A 12 V power supply must be mounted in a cabinet's base, where the fitter reaches in from the rear and can't get under the floor. Design the mount that lets it go in and out from above.

Origin: the supply's centre, x along its length.

- Supply: 129 × 97 mm, 340 g, with M3 threads in its underside at (±52.5, ±38.5). Screws may enter it by 2 mm at most. The shortest we stock are 3 mm long.
- Floor: 1.21 mm stainless, with M4 nuts at (40, -62) and (-40, 62), and 9 mm holes below the supply's threads.
- A wiring duct begins 90 mm behind the centre.

The supply's case is earthed and the cabinet stands still, so weight is the only load. 60 a year.

The supply's threads face down, so it can't be screwed to the floor from above. A flat plate solves that: it is screwed under the supply on the bench, then to the floor by two screws that stay in reach.

The screw length settles the thickness. With 1.21 mm of sheet, a 3 mm screw enters the supply by 1.8 mm, just under the 2 mm limit. The heads hang below the plate, in the floor's 9 mm holes, so the plate lies flat.

It measures 130 × 140 mm. That is 1 mm more than the supply's length, and 21.5 mm more than its width at front and rear. The floor screws stand in those margins, with their centres 13.5 mm from the case, at opposite corners so that two are enough. The duct is still 20 mm away.

Holes are 3.6 mm for M3 and 5.2 mm for M4; the wide ones take up errors in the floor nuts.

The plate is laser cut from 304, with 3 mm corners and no bends.

The model, in OpenSCAD:

```openscad
// Supply plate. Screwed under the supply on the bench, and to the floor from above.

$fn = 96;

T = 1.21;
SCREW_HOLE = 5.2;  // wide clearance for M4
SUPPLY_HOLES = [for (x = [-52.5, 52.5], y = [-38.5, 38.5]) [x, y]];
SUPPLY_PLATE = [130, 140];
PLATE_HOLES = [[40, -62], [-40, 62]];

module rounded_rectangle(size, r) {
    offset(r = r)
        square([size[0] - 2 * r, size[1] - 2 * r], center = true);
}

module holes(d, places) {
    for (p = places)
        translate(p)
            circle(d = d);
}

translate([0, 0, -T])
    linear_extrude(height = T)
        difference() {
            rounded_rectangle(SUPPLY_PLATE, 3);
            holes(3.6, SUPPLY_HOLES);
            holes(SCREW_HOLE, PLATE_HOLES);
        }
```
